At each end of a servo rotor we need material that can be drilled away to balance it. The rotor weighs about 5 kg and turns at up to 5,000 rpm.

Measure from the end face of the rotor core, outward along the shaft. The steel shaft is 34.06 mm across there; at the front end a shoulder of 39 mm begins 6 mm from the core, and the part must sit between the two. The magnets reach from 39.5 to 43 mm radius and end level with the core. They must not be bridged magnetically. A band wound over them laps 3 mm onto this part and needs an even surface. Windings and their insulation stand outside 45.2 mm radius, and fixed screw heads begin 15.4 mm from the core. The rotor may run 100 K above room temperature. Two go into each motor, 12,000 a year.

Steel against the magnets' ends would short part of their flux, so the ring is aluminium, 6061-T6, turned from a slice of bar.

Its weight belongs far out. A rim 6 mm wide and 10 mm long runs round the edge, on a web 6 mm thick that just fills the space between core and shoulder. One 4 mm hole, 8 mm deep in the rim, removes 0.27 g at 40 mm radius, or 11 g mm. On a 5 kg rotor that shifts the centre of mass by about 2 µm.

The outside is 86 mm, level with the magnets, so the band runs on without a step. The far edge has a small chamfer.

The bore is 33.97 mm, which gives 0.09 mm of press fit. Over 100 K the aluminium outgrows the steel by 0.04 mm, and 0.05 mm remains. Chamfers of 0.4 mm at both ends of the bore start the ring on the shaft.

CAD program (CadQuery, mm):

```python
"""Balance ring. The rotor is balanced by drilling into the rim."""

import cadquery as cq

CORE_D = 79
CORE_BORE = 34
MAGNET_T = 3.5
ROTOR_D = CORE_D + 2 * MAGNET_T
RING_WEB, RING_L, RING_RIM = 6, 10, 6
RING_BORE = CORE_BORE - 0.03  # aluminium loses 0.04 of its grip on the hot shaft

ring = (
    cq.Workplane("XZ")
    .moveTo(ROTOR_D / 2 - 0.5, RING_L)
    .lineTo(ROTOR_D / 2, RING_L - 0.5)
    .lineTo(ROTOR_D / 2, 0)
    .lineTo(RING_BORE / 2 + 0.4, 0)
    .lineTo(RING_BORE / 2, 0.4)
    .lineTo(RING_BORE / 2, RING_WEB - 0.4)
    .lineTo(RING_BORE / 2 + 0.4, RING_WEB)
    .lineTo(ROTOR_D / 2 - RING_RIM - 1, RING_WEB)
    .tangentArcPoint((ROTOR_D / 2 - RING_RIM, RING_WEB + 1), relative=False)
    .lineTo(ROTOR_D / 2 - RING_RIM, RING_L)
    .close()
    .revolve(360, (0, 0, 0), (0, 1, 0))
)

result = ring
```
